The visible outer half of a toy robot's right arm. Datum: the shoulder axis in the joint between the halves; u outward, y backward, z up.

- The arm runs from the shoulder to a fist whose front is at y -65.
- The inner half has a lip 1.2 mm high, its outer face 1.3 mm inside the arm's outline. Its two screw seats end 2 mm short of the joint at y -14, z -9.5 and y -47, z -9.8. Screws of 2.3 mm reach 6.5 mm past these seats.
- A spring and screw stand on the shoulder axis. The spring, 8.3 mm across, reaches u 3.7, the screw's collar, 8 mm across, u 4.3, and its head, 4.4 mm across, u 5.6.
- Two ribs of the inner half, 1.4 mm thick, run from beside the spring past the first screw, as far as y -23, and stand up to u 3.5. 
- No screws may show from outside.
- A child may pull the hand sideways with 67 N, 57 mm from the shoulder.
- 100,000 a year.

The sideways pull bends the whole arm, so this cover has to work as half of a closed box. I mould it in ABS with a 2.4 mm wall.

A rebate 1.4 mm deep round the rim takes the inner half's lip with 0.1 mm of play, which stops the two halves sliding over each other as the arm bends. Two bosses, 4.6 mm across, reach 2 mm past the joint to the inner half's seats. Their 7.3 mm deep blind holes take the screws from the hidden side.

At the shoulder the skin bulges to u 9.8. Inside the wall that leaves 7.4 mm at the deepest point. The hollow gets lower toward its sides, so about 1.3 mm stays free above the screw's head and 1 mm above the edge of its collar.

Cuff, knuckle crease and the 6 mm dimple on the fist are raised or sunk by 0.6 mm or less, so the wall stays nearly even. The shell may still yield in spots from about 60 N and keep a small set; this is to be tested.

CAD program (CadQuery, mm):

```python
"""Right arm outer. It is built as the left one, with x outward, and mirrored at the end: in the result u is -x."""

import math
import cadquery as cq

X = cq.Vector(1, 0, 0)
Y = cq.Vector(0, 1, 0)
WALL = 2.0
LEAST_DRAFT = 0.6
DRAFT = 0.7
SKIN_DRAFT = 1.5
LIP_PLAY, LIP_HIGH = 0.1, 1.2
RELIEF = 0.6
PILOT_D = 1.8
BOSS_D = 4.6
ARM = (((-10, -12, 8.5, -9.8, 6.8, (3, 2.3)), (4, -15.5, 8, -9.6, 6.8, (3, 2.3)), (11, -20, 4, -8.3, 6.6, (2.8, 2.4)),
        (18, -23, -1, -7.7, 6.6, 2.5), (26, -24, -4, -7.7, 7, 2.5), (33, -23.5, -3.5, -8, 8, 2.5), (39, -23, -2, -8.5, 9, 2.6),
        (43, -20.5, -3, -7.5, 8, 2.7), (47, -18.5, -1.5, -7.5, 9, 3.1), (54, -17, 0.5, -7.7, 10, 3.5), (65, -16.5, 0.5, -7.5, 10, 3.5)),
       (10, "barrel"), (5, "flat"), ((0, -1, 0), (-1, 0, 0)))
ARM_WALL = 2.4
ARM_LIP = 1.1
CUFF_Y, CUFF_W, KNUCKLE_Y, PALM_D, CREASE = -42.5, 2.4, -52.5, 6, 0.3
ARM_SCREWS, ARM_SEAT_X = ((-14, -9.5), (-47, -9.8)), -2
STICK_Y = -57
STICK_Z = -8


def section(x, y0, y1, z0, z1, n, slope, mid=0):
    """The outline across X at x, below mid, where it is widest. n: 2 an ellipse, 3 full; (above, below). It leans in by slope, the draft."""
    y, half = (y0 + y1) / 2, (y1 - y0) / 2
    high, power = z0 - mid, n[1]
    lean = min(slope * abs(high), 0.6 * half)
    fine = []
    for k in range(401):
        t = k * math.pi / 400
        r = abs(math.sin(t)) ** (2 / power) if 0 < k < 400 else 0
        fine.append((y + (half - lean * r) * math.copysign(abs(math.cos(t)) ** (2 / power), math.cos(t)), mid + high * r))
    run = [0]
    for a, b in zip(fine, fine[1:]):
        run.append(run[-1] + math.dist(a, b))
    inner = []
    for k in range(1, 12):
        s = run[-1] * k / 12
        i = max(j for j in range(400) if run[j] <= s)
        inner.append([a + (b - a) * (s - run[i]) / (run[i + 1] - run[i]) for a, b in zip(fine[i], fine[i + 1])])
    ways = [cq.Vector(0, -lean, way * high).normalized() * (run[-1] / 12) for way in (1, -1)]
    points = [cq.Vector(x, *p) for p in (fine[0], *inner, fine[-1])]
    curve = cq.Edge.makeSpline(points, tangents=ways, parameters=list(range(13)), scale=False)
    return cq.Wire.assembleEdges([curve, cq.Edge.makeLine(cq.Vector(x, y0, mid), cq.Vector(x, y1, mid))])


def rounded(row, depth, how):
    """Rows that close an end over depth: a "barrel" about Z, or "flat" with an edge of that radius."""
    x, y0, y1, z0, z1, n = row
    y, out = (y0 + y1) / 2, []
    for f in (0.12, 0.2, 0.3, 0.4, 0.5, 0.6, 0.7, 0.8, 0.87, 0.93, 0.97, 0.99, 1):
        fy, fz = {"barrel": (f, 1 - (1 - f) ** 4 * 1.3), "flat": (1, 1)}[how]
        edge = abs(depth) * (1 - f) * (how == "flat")
        out.append((x + depth * (1 - math.sqrt(1 - f * f)), y + (y0 - y) * fy + edge, y + (y1 - y) * fy - edge, z0 * fz + edge, z1 * fz - edge, n))
    return out


def even(rows):
    """Rows at even steps, on curves that pass through the given ones and never overshoot them."""
    flat = [(*r[:5], *r[5]) for r in rows]
    steps = [math.hypot(b[0] - a[0], max(abs(v - u) for u, v in zip(a[1:5], b[1:5]))) for a, b in zip(flat, flat[1:])]
    rates = [[(v - u) / h for u, v in zip(a, b)] for a, b, h in zip(flat, flat[1:], steps)]
    slopes = [rates[0], *([2 * p * q / (p + q) if p * q > 0 else 0 for p, q in zip(a, b)] for a, b in zip(rates, rates[1:])), rates[-1]]
    out, count = [], min(max(round(sum(steps) / 2.5), 20), 36)
    for i in range(count):
        s, k = i * sum(steps) / (count - 1), 0
        while k < len(steps) - 1 and s > steps[k]:
            s, k = s - steps[k], k + 1
        t, h = s / steps[k], steps[k]
        r = [(1 + 2 * t) * (1 - t) ** 2 * a + t * (1 - t) ** 2 * h * p + t * t * (3 - 2 * t) * b + t * t * (t - 1) * h * q
             for a, b, p, q in zip(flat[k], flat[k + 1], slopes[k], slopes[k + 1])]
        out.append((*r[:5], (r[5], r[6])))
    return out


def laid(form, inset):
    """The sections of a form, inset from its skin; an open end runs 1 past the skin's."""
    rows, start, end, _ = form
    rows = [(*r[:5], r[5] if isinstance(r[5], tuple) else (r[5], r[5])) for r in rows]
    near = [(rows[max(k - 1, 0)], rows[min(k + 1, len(rows) - 1)]) for k in range(len(rows))]
    rows = [(r[0], *(r[i] + inset * math.hypot(1, (b[i] - a[i]) / (b[0] - a[0])) * (1 if i % 2 else -1) for i in range(1, 5)), r[5])
            for r, (a, b) in zip(rows, near)]
    for way, how in ((1, start), (-1, end)):
        first, rest = (rows[0], rows[1:]) if way > 0 else (rows[-1], rows[-2::-1])
        first = (first[0] + way * (inset if how else -bool(inset)), *first[1:])
        rows = ((rounded(first, way * max(how[0] - inset, 1), how[1]) if how else [first]) + rest)[::way]
    return even(rows)


def frame(form):
    return cq.Plane((0, 0, 0), xDir=form[3][0], normal=form[3][1])


def body(form, inset=0):
    """The half of a form below its seam; one that is inset from the skin reaches 0.5 past the seam."""
    rows = laid(form, inset)
    near = [(rows[max(k - 1, 0)], rows[min(k + 1, len(rows) - 1)]) for k in range(len(rows))]
    steep = [min(math.hypot(1, max(abs(b[1] - a[1]), abs(b[2] - a[2])) / (b[0] - a[0])), 4) for a, b in near]
    slope = math.tan(math.radians(SKIN_DRAFT))
    place = cq.Location(frame(form))
    wires = [section(*r, slope * s, 0.5 * bool(inset)).moved(place) for r, s in zip(rows, steep)]
    return cq.Workplane(obj=cq.Solid.makeLoft(wires))


def pin(at, way, d, length, draft=DRAFT):
    """A round post or hole along X: d across at its tip, widening along way."""
    cone = cq.Solid.makeCone(d / 2, d / 2 + length * math.tan(math.radians(draft)), length)
    return cq.Workplane(obj=cone.moved(cq.Location(cq.Plane(at, xDir=(0, 4, 3), normal=way))))


def slab(at, way, across, w, h, length, draft=DRAFT):
    """A rib or pocket: w (along across) by h at its tip, widening along way."""
    grow = length * math.tan(math.radians(draft))
    return cq.Workplane(cq.Plane(at, xDir=across, normal=across.cross(way))).wedge(
        w, length, h, -grow, -grow, w + grow, h + grow, centered=(True, False, True))


def beyond(way, at):
    """All that lies on that side of an upright plane."""
    return cq.Workplane(cq.Plane(at, xDir=(0, 0, 1), normal=way)).rect(800, 800).extrude(400)


def form_rebate(form, wall, lip):
    """The outline of a form in its seam, inset from the skin, cut from 1 behind the seam to the height of the lip."""
    rows = laid(form, wall - lip - LIP_PLAY)
    near, far = ([(r[0], r[i]) for r in rows] for i in (1, 2))
    return (
        cq.Workplane(frame(form))
        .workplane(offset=1)
        .spline(near)
        .lineTo(*far[-1])
        .spline(far[-2::-1], includeCurrent=True)
        .close()
        .extrude(-(1 + LIP_HIGH + 0.2))
    )


def pilot(mouth, way, depth, d=PILOT_D):
    """The hole that a tapping screw cuts its thread in; it has its size 4 below the mouth."""
    tip = d - 2 * (depth - 4) * math.tan(math.radians(LEAST_DRAFT))
    return pin(mouth + way * depth, way * -1, tip, depth + 1, LEAST_DRAFT)


def arm_body(inset=0):
    """The outer half of the left arm's form, with draft on the flat front of the fist."""
    front = beyond(Y - X * math.tan(math.radians(SKIN_DRAFT)), Y * (inset + 0.05 - ARM[0][-1][0]))
    return body(ARM, inset).intersect(front)


# The arm, solid, with its cuff and the crease of the knuckles
creased = body(ARM, CREASE)
cuff = slab(cq.Vector(12, CUFF_Y, -10), X * -1, Y, CUFF_W, 30, 12).intersect(body(ARM, -RELIEF))
knuckles = slab(cq.Vector(-1, KNUCKLE_Y, -10), X, Y, 1, 30, 13).cut(creased)
arm = arm_body().union(cuff).cut(knuckles)

arm = arm.cut(pin(cq.Vector(3, STICK_Y - 0.5, STICK_Z), X, PALM_D, 8).cut(creased))
arm = arm.cut(form_rebate(ARM, ARM_WALL, ARM_LIP))
arm = arm.cut(arm_body(ARM_WALL))

# Screw bosses
screws = [cq.Vector(ARM_SEAT_X, y, z) for y, z in ARM_SCREWS]
outside = beyond(X, X * 3).cut(body(ARM, WALL / 2))
for at in screws:
    arm = arm.union(pin(at, X, BOSS_D, 14).cut(outside))
for at in screws:
    arm = arm.cut(pilot(at, X, 7.3))

result = arm.mirror("YZ")
```
